- Braces one outer corner of a 1.5 m wide cutter head to the ladder that pushes it.
- Datum: the ladder's centre line and the cutter's axis, which crosses it.
- The ladder's rail is box tube 100 mm high with a 3 mm wall. Its outer side is 325 mm from the centre line.
- The head's back is 3 mm sheet, 218 mm behind the cutter's axis, and flat for 70 mm above and below the centre line.
- The head's 12 mm end plate has its inner face 750 mm from the centre line, and stands out 17 mm behind the back sheet.
- Worst load: 5.6 kN aft at the end plate, when one end snags. Also 1 kN of weight and 600 N m of cutter torque.
- Works in abrasive sludge. 24 a year.

If one end snags, 5.6 kN acts 425 mm outside the rail, and the thin back sheet can't take that alone. A diagonal of 100 × 50 × 3 mm tube in S235 carries the whole 2.4 kN m at about 165 N/mm². The weight, taken at the cutter's axis, has a lever of 0.67 m along the tube and adds about 30, and the cutter's torque bends it with about 20 more. With thrust and twist the tube comes to about 220, just under S235's yield of 235, without any help from the sheet.

The 100 mm height matches the rail and fits on the flat part of the back. Being closed, the tube also resists the cutter's torque.

It leaves the rail at 50 degrees and is 504 mm long on its centre line. One end is mitred 40 degrees from square to lie on the rail, the other 50 degrees to lie on the back sheet. With that length, its outer wall just reaches the end plate and forms a vee that can be welded over the full height. Two saw cuts make the part.

CAD program (build123d, mm):

```python
"""Head arm. Its origin is on the rail's outer side, 542 behind the cutter's axis; z runs out along the arm, and y is its height."""

from math import cos, radians, sin, tan
from build123d import *

RAIL_X = 300
RAIL_W = 50
RAIL_H = 100
RAIL_WALL = 3
ARM_ANGLE = 50  # the head arms, of the rails' tube, run out to the end plates and carry the auger by them
HEAD_W = 1500


def sawn(w, h, wall, length, start=0, end=0, bevel=0):
    """Box tube (round tube if h is None) along z, mitred at its start and end; the bevel leans the end along y."""
    with BuildPart() as part:
        with BuildSketch(Plane.XY.offset(-w)):
            if h is None:
                Circle(w / 2)
                Circle(w / 2 - wall, mode=Mode.SUBTRACT)
            else:
                RectangleRounded(w, h, 2 * wall)
                RectangleRounded(w - 2 * wall, h - 2 * wall, wall, mode=Mode.SUBTRACT)
        extrude(amount=length + 2 * w)
        split(bisect_by=Plane((0, 0, 0), z_dir=(-sin(radians(start)), 0, cos(radians(start)))), keep=Keep.TOP)
        split(bisect_by=Plane((0, 0, length), z_dir=(-tan(radians(end)), -tan(radians(bevel)), 1)), keep=Keep.BOTTOM)
    return part.part


HEAD_ARM_L = (HEAD_W / 2 - RAIL_X - RAIL_W / 2 - RAIL_W / 2 / cos(radians(ARM_ANGLE))) / sin(radians(ARM_ANGLE))  # its outer wall meets the end plate in a vee, welded over its whole height
HEAD_ARM_CUT = (RAIL_W, RAIL_H, RAIL_WALL, HEAD_ARM_L, ARM_ANGLE - 90, ARM_ANGLE)

result = sawn(*HEAD_ARM_CUT)
```
